Most switchgear of a 24 V cart is wired on the bench and then goes into its tower in one piece. Design the plate that it is mounted on.

It enters through a door opening 432 mm wide and 470 high, and is screwed to four lugs with M5 threads, 376 mm apart across and 220 up. Datum: the middle of those four, seen from the door. On the right, from 49 to 119 mm below the datum, the latch keeper reaches 13 mm into the opening. The door is hung on the left once the plate is in; standing open, it reaches 22 mm into the opening.
- A 35 mm DIN rail, 390 mm long, 61 mm below the datum, held by two M4 screws 370 mm apart.
- A controller board, 160 x 100 mm, centred 60 mm left and 66 up, 8 mm off the plate. It has six M3 holes: at -74 and 74 mm across, 44 up and down; at 0 across, 28 up and down.

With switchgear and wiring they weigh about 2.5 kg. The cart shakes a little on floor joints. Dry, indoors. 60 a year.

The plate only has to be flat, carry 2.5 kg and pass the door. I make it 400 x 244 mm with 6 mm corners. That leaves 16 mm each side in the opening, for fingers, but only 3 mm beside the latch keeper, so hold the right edge above it. From the lug screws to the edges it leaves 12 mm. With the door hung and open, only 432 - 13 - 22 = 397 mm stay free, too little for the plate held square. So it is taken out aslant, right edge first: turned 20° about the vertical, it needs 400 x cos 20° + 2 x sin 20° = 377 mm, and the door stays on.

Two millimetres of galvanised DX51D is stiff enough between four screws, so it needs no folded edges. The zinc saves painting, and the plate stays flat under the rail.

One laser pass cuts everything: four 5.5 mm holes for the lugs, two 4.5 mm holes for the rail, and six of 4.2 mm for the board. The last take self-clinching M3 standoffs, 10 mm long, of which 2 mm sit in the plate. They are pressed in, so nobody has to hold a nut behind the plate when the board is changed.

CAD program (CadQuery, mm):

```python
"""Electrical plate."""

import cadquery as cq

PLATE_Z, PLATE_W, PLATE_H, PLATE_T, PLATE_SCREWS = 546, 400, 244, 2, (376, 220)
DIN_Z = 485
DIN_SCREWS = 370
BOARD_AT = (-60, 66)
BOARD_HOLES = [(x, s * y) for x, y in ((-74, 44), (0, 28), (74, 44)) for s in (-1, 1)]
CLEARANCE = {3: 3.4, 4: 4.5, 5: 5.5, 6: 6.6}

plate = cq.Workplane("XY").rect(PLATE_W, PLATE_H).extrude(-PLATE_T).edges("|Z").fillet(6)

holes = (
    cq.Workplane("XY")
    .rarray(*PLATE_SCREWS, 2, 2)
    .circle(CLEARANCE[5] / 2)
    .pushPoints([(s * DIN_SCREWS / 2, DIN_Z - PLATE_Z) for s in (1, -1)])
    .circle(CLEARANCE[4] / 2)
    .pushPoints([(BOARD_AT[0] + x, BOARD_AT[1] + y) for x, y in BOARD_HOLES])
    .circle(4.2 / 2)
    .extrude(-PLATE_T)
)

result = plate.cut(holes)
```
